The round encoder housing at the back of a motor is open to the rear so that the encoder can be fitted and changed. Cover it to IP65.

Seen from the rear end, centred on the axis, the housing is 106.8 mm across. Four rib tips of 4.4 mm radius stand on a 110 mm circle at 54, 126, 234 and 306 degrees, with an M3 thread in each. The cover rests on these tips only. Between them a ring of soft foam, 1.2 mm thick, is pressed to 0.8. Surface temperature reaches about 100 °C, and coolant splashes. One per motor, 3,000 a year.

The cover is flat, and its only task beyond closing the hole is to press the foam evenly. The rib tips set the squeeze, so bowing between screws is what could open a leak. The longest gap between two screws is 2 × 55 × sin 54° = 89 mm.

Sheet of 2.28 mm is used for that reason. Stiffness grows with the cube of thickness, so it is about 12 times as stiff as 1 mm sheet and needs no stiffening bead.

5052 resists coolant and is laser-cut, which needs no tool. The outline follows the housing: a 106.8 mm disc with four ears of 4.4 mm radius, blended by 2 mm fillets. These bridge the housing's sharp corners beside the ribs and overhang them by up to 1 mm; elsewhere no edge stands proud. The M3 holes are 3.4. After cutting it is deburred, so that the edge doesn't cut the foam or a hand, and painted.

The part in CadQuery (millimetres):

```python
"""Encoder lid."""

import math
import cadquery as cq

CAP_R = 54.3
CAP_RIB_PCD = 110
CAP_RIB_R = 5
CAP_RIB_ANGLES = (54, 126, 234, 306)
CAP_LID_T = 2.28
CLEARANCE = {3: 3.4, 4: 4.5, 5: 5.5, 6: 6.6}


def polar(r, angle):
    return r * math.cos(math.radians(angle)), r * math.sin(math.radians(angle))


def on_circle(pcd, angles):
    return [polar(pcd / 2, a) for a in angles]


def is_rib_corner(edge):
    c = edge.Center()
    return abs(math.hypot(c.x, c.y) - CAP_R + 0.9) < 0.01 and min(abs(c.x), abs(c.y)) > 1


ribs = on_circle(CAP_RIB_PCD, CAP_RIB_ANGLES)

lid = (
    cq.Workplane("XY")
    .circle(CAP_R - 0.9)
    .extrude(CAP_LID_T)
    .pushPoints(ribs)
    .circle(CAP_RIB_R - 0.6)
    .extrude(CAP_LID_T)
)
lid = lid.edges("|Z").filter(is_rib_corner).fillet(2)
lid = (
    lid.faces(">Z")
    .workplane(origin=(0, 0, 0))
    .pushPoints(ribs)
    .hole(CLEARANCE[3])
)

result = lid
```
